This is the cylinder and frame of a quarter-turn valve actuator: 6,000 a year, 8.4 bar air, −20 to +80 °C. From the centre of its valve face (x along, z up, front −y), two pistons share a 54 mm bore at z 35.5, capped at x ±67.5 by M5 screws at (y, z) (±24, 61) and (±21, 8), 3 mm dowels at (−14, 3.6) and (9, 67.8) seen from outside, and a seal 30.7 mm in radius with a lobe on each side, 5.2 mm in radius at (±29.5, 26.5), so that one cap serves both ends; the shaft needs a 28 mm seat below, an 18 mm bush seat above, and a 19.4 mm gland from z 66.3 to 71. M5 threads hold the valve (42 mm circle), a top bracket (80 by 30 mm) and a front solenoid valve at (x, z) (−12, 52), (0, 52), (0, 20) and (12, 20), whose G1/8 ports feed both caps' channels at (y, z) (−29.5, 26.5) from (−12, 34), and the middle chamber from (12, 38).

Everything that runs the full length can come from one die, so I extrude 6063, saw it to 135 mm and machine five faces. The die gives the bore with 0.4 mm of stock a side, a 3.5 mm passage to both caps, and four hollows. The hollows stay outside a radius of 30.8 mm and clear of the lobes, so the caps' seals lie on solid metal, and they leave room round the cap screws' threads.

The ports set the depth. At 75 mm there is 10.5 mm of wall beside the bore, and a G1/8 hole 9.2 mm deep leaves 1.3 mm. The left port reaches the passage through an undercut behind its thread; the right one has a 3.5 mm hole into the bore.

Each end of the bore has a 30° lead-in for the piston seals, and the lower shaft seat has one for its O-ring. Both shaft seats are cut on one axis. The gland is open at the top, so its ring can be changed from outside.

The model, in build123d:

```python
"""Body. Aluminium extrusion, bored, with the three standard faces. The origin is on the valve face."""

import math
from build123d import *

BODY_L = 135
DEPTH = 75  # from the port face to the back
HEIGHT = 71  # over the top pad
SHOULDER_Z = 68.5
PAD_W = 40
LOWER_R = 10
UPPER_R = 2.5
AXIS_Z = 35.5  # the bore's axis above the valve face
BORE_D = 54
BORE_LEAD = 1  # 30 degree lead-in for the piston seals
SKIN = 2  # outer wall at the hollows
LAND_R = 30.8  # solid metal under the cap seal
WEB = 1.8  # metal between a hollow and a thread
HOLLOW_R = 1.2
PASSAGE_D = 3.5  # lengthwise air passage to both end chambers
PASSAGE_Y, PASSAGE_Z = -29.5, 26.5
M5 = (5, 0.8, 4.2, 6.2)
G18 = (9.728, 0.907, 8.8, 10.4)  # G1/8, ISO 228
DRILL_POINT = 140
TAP_LEAD, TAP_ROOM = 2, 1.5  # pitches: the tap's tip runs on past the full thread, and the drill past that tip
FACE_THREAD = 8  # full thread of the M5 holes in all three standard faces
NAMUR_Z = 36
NAMUR_X, NAMUR_ROWS = 12, 32
PORT_STAGGER = 2
NAMUR_HOLES = [(-NAMUR_X, NAMUR_Z + NAMUR_ROWS / 2), (0, NAMUR_Z + NAMUR_ROWS / 2), (0, NAMUR_Z - NAMUR_ROWS / 2), (NAMUR_X, NAMUR_Z - NAMUR_ROWS / 2)]
PORT_2 = (-NAMUR_X, NAMUR_Z - PORT_STAGGER)
PORT_4 = (NAMUR_X, NAMUR_Z + PORT_STAGGER)
PORT_THREAD = 6  # full thread, ISO 16030
ORIFICE_D = 3.5  # from port 4 into the centre chamber
UNDERCUT_D, UNDERCUT_W, UNDERCUT_DROP = 8.5, 1.8, 2.8  # behind the thread of port 2, down into the passage
FLANGE_PCD = 42
BRACKET_X, BRACKET_Y = 80, 30
LOWER_SEAT_D, SEAT_LEAD = 28, 1  # one plain bore, with a 30 degree lead-in, for the lower O-ring and bush
UPPER_SEAT_D = 18
UPPER_GLAND_D = 19.4
UPPER_GLAND_W = 2.7
GLAND_LEAD = 0.6
BUSH_COLLAR_T = 1
SPIGOT_L = 1
UPPER_BUSH_TOP = HEIGHT - SPIGOT_L - UPPER_GLAND_W
GLAND_FLOOR = UPPER_BUSH_TOP - BUSH_COLLAR_T
CAP_SEAL_R = 29.5
CAP_SEAL_LOBE = 4
CAP_SCREWS = [(side * y, z) for y, z in ((24, 61), (21, 8)) for side in (-1, 1)]
CAP_THREAD = 12
DOWELS = [(-14, 3.6), (9, 67.8)]  # across the bore from each other
DOWEL_D = 3
DOWEL_PRESS = 0.02
DOWEL_HOLE = 7
TOP = (Align.CENTER, Align.CENTER, Align.MAX)


def slope(angle):
    return math.tan(math.radians(angle))


def turned(points, axis=Axis.Z):
    """A solid of revolution from (radius, place along the axis); a third number rounds that corner."""
    flat = [p[:2] if axis == Axis.Z else p[1::-1] for p in points]
    with BuildPart() as solid:
        with BuildSketch(Plane.XZ if axis == Axis.Z else Plane.XY) as profile:
            Polygon(*flat, align=None)
            for corner, point in zip(flat, points):
                if len(point) > 2:
                    fillet(profile.vertices().sort_by_distance(corner)[0], point[2])
        revolve(axis=axis)
    return solid.part


def tap_and_drill(thread, full):
    """How deep the tap's tip and the drill's full diameter go, for so much full thread."""
    tap = round(full + TAP_LEAD * thread[1], 1)
    return tap, round(tap + TAP_ROOM * thread[1], 1)


def tapped_hole(thread, full, flat=False):
    """What a blind tapped hole takes away below z = 0: countersink, thread, tap drill and its point."""
    major, _, core, mouth = thread
    tap, drill = tap_and_drill(thread, full)
    point = 0 if flat else core / 2 / slope(DRILL_POINT / 2)
    return turned([(0, 0), (mouth / 2, 0), (major / 2, (major - mouth) / 2), (major / 2, -tap), (core / 2, -tap), (core / 2, -drill), (0, -drill - point)])


def reamed_hole(d, depth):
    """A blind dowel hole below z = 0, with its lead-in and the pilot drill's end."""
    pilot = DOWEL_D / 2 - 0.1
    return turned([(0, 0), (d / 2 + 0.3, 0), (d / 2, -0.3), (d / 2, -depth), (pilot, -depth), (pilot, -depth - 0.6), (0, -depth - 0.6 - pilot / slope(DRILL_POINT / 2))])


def outline():
    """The outline that body and caps share, as (y, z)."""
    foot = PAD_W / 2 + HEIGHT - SHOULDER_Z
    half = [(DEPTH / 2, 0), (DEPTH / 2, SHOULDER_Z), (foot, SHOULDER_Z), (PAD_W / 2, HEIGHT)]
    with BuildSketch() as shape:
        Polygon(*half, *[(-y, z) for y, z in reversed(half)], align=None)
        fillet(shape.vertices().group_by(Axis.Y)[0], LOWER_R)
        fillet(shape.vertices().filter_by_position(Axis.Y, SHOULDER_Z, HEIGHT), UPPER_R)
    return shape.sketch


def body_section(bore):
    """The extruded section: bore, air passage and four hollows that even out the walls."""
    boss = M5[0] / 2 + WEB
    with BuildSketch() as hollows:
        with Locations((0, SKIN)):
            Rectangle(DEPTH - 2 * SKIN, SHOULDER_Z - 2 * SKIN, align=(Align.CENTER, Align.MIN))
        fillet(hollows.vertices().group_by(Axis.Y)[0], LOWER_R - SKIN)
        with Locations((0, AXIS_Z)):
            Circle(LAND_R, mode=Mode.SUBTRACT)
        for (y, z), edge in ((CAP_SCREWS[1], HEIGHT), (CAP_SCREWS[3], 0)):  # metal round the cap screws
            with Locations((0, edge)):
                RectangleRounded(2 * (y + boss), 2 * (abs(z - edge) + boss), boss, mode=Mode.SUBTRACT)
        with Locations((-DEPTH / 2, NAMUR_Z)):  # behind the solenoid face
            Rectangle(DEPTH, NAMUR_ROWS + 2 * boss, mode=Mode.SUBTRACT)
        with Locations((DEPTH / 2, PASSAGE_Z)):  # under the cap seal's idle lobe
            Rectangle(DEPTH, 2 * (CAP_SEAL_LOBE + LAND_R - CAP_SEAL_R), mode=Mode.SUBTRACT)
        offset(amount=-HOLLOW_R)
        offset(amount=HOLLOW_R)
    with BuildSketch() as section:
        add(outline())
        add(hollows.sketch, mode=Mode.SUBTRACT)
        with Locations((0, AXIS_Z)):
            Circle(bore / 2, mode=Mode.SUBTRACT)
        with Locations((PASSAGE_Y, PASSAGE_Z)):
            Circle(PASSAGE_D / 2, mode=Mode.SUBTRACT)
    return section.sketch


port_face = Plane.XZ.offset(DEPTH / 2)
with BuildPart() as body:
    with BuildSketch(Plane.YZ):
        add(body_section(BORE_D))
    extrude(amount=BODY_L / 2, both=True)

    # Both ends: lead-in, cap screws and dowels
    for turn in (0, 180):
        with Locations(Rot(0, 0, turn) * Plane.YZ.offset(BODY_L / 2).location):
            with Locations((0, AXIS_Z)):
                Cone(BORE_D / 2, BORE_D / 2 + BORE_LEAD * slope(30), BORE_LEAD, align=TOP, mode=Mode.SUBTRACT)
            with Locations(*CAP_SCREWS):
                add(tapped_hole(M5, CAP_THREAD), mode=Mode.SUBTRACT)
            with Locations(*DOWELS):
                add(reamed_hole(DOWEL_D - DOWEL_PRESS, DOWEL_HOLE), mode=Mode.SUBTRACT)

    # Cross bore: both seats in line, and the upper seal's gland from above
    lower, upper, gland = LOWER_SEAT_D / 2, UPPER_SEAT_D / 2, UPPER_GLAND_D / 2
    add(turned([(0, 0), (lower + SEAT_LEAD * slope(30), 0), (lower, SEAT_LEAD), (lower, AXIS_Z), (upper, AXIS_Z), (upper, GLAND_FLOOR), (gland, GLAND_FLOOR),
                (gland, HEIGHT - GLAND_LEAD), (gland + GLAND_LEAD * slope(30), HEIGHT), (0, HEIGHT)]), mode=Mode.SUBTRACT)

    # Valve face, ISO 5211 F04
    with Locations(Plane.XY.reverse()):
        with PolarLocations(FLANGE_PCD / 2, 4, 45):
            add(tapped_hole(M5, FACE_THREAD), mode=Mode.SUBTRACT)

    # Accessory face, VDI/VDE 3845
    with Locations(Plane.XY.offset(HEIGHT)):
        with GridLocations(BRACKET_X, BRACKET_Y, 2, 2):
            add(tapped_hole(M5, FACE_THREAD), mode=Mode.SUBTRACT)

    # Solenoid face, NAMUR
    with Locations(port_face):
        with Locations(*NAMUR_HOLES):
            add(tapped_hole(M5, FACE_THREAD), mode=Mode.SUBTRACT)
        with Locations(PORT_2, PORT_4):
            add(tapped_hole(G18, PORT_THREAD, flat=True), mode=Mode.SUBTRACT)
        with Locations(PORT_4):
            Hole(ORIFICE_D / 2, DEPTH / 2)
    with BuildSketch(port_face.offset(-tap_and_drill(G18, PORT_THREAD)[1])):
        with Locations((PORT_2[0], PORT_2[1] - UNDERCUT_DROP / 2)):
            SlotCenterToCenter(UNDERCUT_DROP, UNDERCUT_D, rotation=90)
    extrude(amount=UNDERCUT_W, mode=Mode.SUBTRACT)

result = body.part
```
